The frame of a flying camera carrier hangs on two pivots, one on each 38 mm square upright. This piece holds the pivot pin on the upright's inner face. A matching cap, drawn after it, closes round the outer half. Loosened, the pair must slide along the tube for trimming.

Datum: the pivot axis and the tube's inner face. The turning ring's face is 14 mm from the tube; keep a 2 mm gap to it. The pin's flange, 36 mm across and 3.5 mm thick, goes on the tube side, with six M3 screws on a 27 mm circle. Its 19 mm shank needs an 8 mm seat.

The ring carries a 12 mm round buffer, 33 mm below the axis and 7.5 mm proud, which must stop it at 40° each way against 24 N m. A 6 mm locking pin enters 29 mm above the axis.

Each pivot bears 340 N. We build 20 a year, for outdoor use.

The block has to grip a tube, seat a pin and stop the ring within 12 mm of depth, so I mill it from 6061.

On the tube side a channel 38.4 mm wide and 18 mm deep takes just under half the tube. A cap of the same depth then leaves a 2 mm gap, and the screws squeeze the tube. The four M5 threads sit in wide ears at the ends; between them the channel's walls are cut back to 46 mm overall to save weight.

The pin's flange drops into a 4 mm recess, 0.5 mm below the tube, and leaves the 8 mm seat. On the ring side a curved track, 13.5 mm wide and 6.5 mm deep, lets the buffer swing. Its closed ends stop the buffer at 40°, where 24 N m presses with 730 N. At mid-swing the track would break through the lower edge, so I open it there cleanly. The lock hole is 6.2 mm.

CAD program (build123d, mm):

```python
"""Pivot block."""

from math import cos, degrees, radians, sin
from build123d import *

cardan_travel = 40
stop_out = 7.5
buffer_r = 6
outer_stop_r = 33
PITCH = {2: 0.4, 3: 0.5, 4: 0.7, 5: 0.8, 6: 1.0, 8: 1.25, 12: 1.75}
lead_in = 0.5
corner_r = 4.5  # inside corners are round
tube = 38
half = tube / 2
clamp_h, clamp_w, clamp_ear, clamp_waist = 70, 62, 14, 46
clamp_flank = half - 1
clamp_play = 0.4
block_t = 12
clamp_screws = [(x * 28, y * 24.5) for x in (1, -1) for y in (1, -1)]
pivot_gap, pin_seat = 2, 8
track_depth = stop_out - pivot_gap + 1
pin_flange = 36
pin_pilot = 19
pin_pcd = 27
pin_screws = 6
lock_r = 29
lock_pin = 6
DOWN = (Align.CENTER, Align.CENTER, Align.MAX)
CENTRE = [(0, 0)]


def top(z):
    """A face that looks up, at height z."""
    return Plane.XY.offset(z)


def under(z):
    """A face that looks down, at height z; its y runs against the piece's."""
    return Plane((0, 0, z), (1, 0, 0), (0, 0, -1))


def circle_of(pcd, count, start=0):
    return [(pcd / 2 * cos(radians(start + k * 360 / count)), pcd / 2 * sin(radians(start + k * 360 / count))) for k in range(count)]


def outline(points, plane=Plane.XY):
    """A polygon; a third number rounds that corner."""
    with BuildSketch() as sketch:
        Polygon(*[p[:2] for p in points], align=None)
        for x, y, r in [p for p in points if len(p) == 3]:
            fillet(sketch.vertices().sort_by_distance((x, y, 0))[0], r)
    return plane * sketch.sketch


def both_sides(points):
    """The outline whose right half is given from bottom to top."""
    return [*points, *[(-p[0], *p[1:]) for p in points[::-1] if p[0]]]


def prism(points, z0, z1, mode=Mode.ADD):
    extrude(outline(points, top(z0)), z1 - z0, dir=(0, 0, 1), mode=mode)


def pocket(face, centre, length, width, depth, r=corner_r):
    with BuildSketch() as sketch, Locations(centre):
        RectangleRounded(length, width, r) if r else Rectangle(length, width)
    extrude(face * sketch.sketch, depth, dir=-face.z_dir, mode=Mode.SUBTRACT)


def bore(face, spots, d, depth, mouth=0):
    """Round holes; mouth chamfers them."""
    with Locations(face), Locations(*spots):
        Cylinder(d / 2, depth, align=DOWN, mode=Mode.SUBTRACT)
        if mouth:
            Cone(d / 2, d / 2 + mouth, mouth, align=DOWN, mode=Mode.SUBTRACT)


def tap(face, spots, m, depth):
    """Blind threads, drilled three pitches deeper."""
    bore(face, spots, m, depth)
    bore(face, spots, m - PITCH[m], depth + 3 * PITCH[m])


def clamp_half(thickness):
    """z = 0 lies on the upright, which runs along x."""
    ear = clamp_h / 2 - clamp_ear
    side = [(clamp_h / 2, -clamp_w / 2, 3), (clamp_h / 2, clamp_w / 2, 3), (ear, clamp_w / 2, 2), (ear, clamp_waist / 2, corner_r)]
    side = [(x, -y, r) for x, y, r in side[:1:-1]] + side
    prism(both_sides(side), -thickness, clamp_flank)
    pocket(top(clamp_flank), (0, 0), clamp_h, tube + clamp_play, clamp_flank, 0)


room = 0.75
swing = cardan_travel - degrees(room / outer_stop_r)
with BuildPart() as part:
    clamp_half(block_t)
    prism(both_sides([(clamp_h / 2, -clamp_w / 2, 3), (clamp_h / 2, clamp_w / 2, 3)]), -block_t, 0)
    bore(top(0), CENTRE, pin_flange + 0.5, block_t - pin_seat)
    bore(top(pin_seat - block_t), CENTRE, pin_pilot, pin_seat, lead_in)
    bore(top(0), circle_of(pin_pcd, pin_screws, 30), 3, block_t)
    tap(top(clamp_flank), clamp_screws, 5, 15.5)
    with BuildSketch(top(-block_t)) as track:  # its ends stop the ring
        SlotArc(Edge.make_circle(outer_stop_r, start_angle=180 - swing, end_angle=180 + swing), 2 * (buffer_r + room))
        with Locations((-clamp_h / 2, 0)):
            Rectangle(2 * buffer_r, 2 * outer_stop_r * sin(radians(swing)))
    extrude(track.sketch, track_depth, mode=Mode.SUBTRACT)
    bore(under(-block_t), [(lock_r, 0)], lock_pin + 0.2, block_t, lead_in)

result = part.part
```
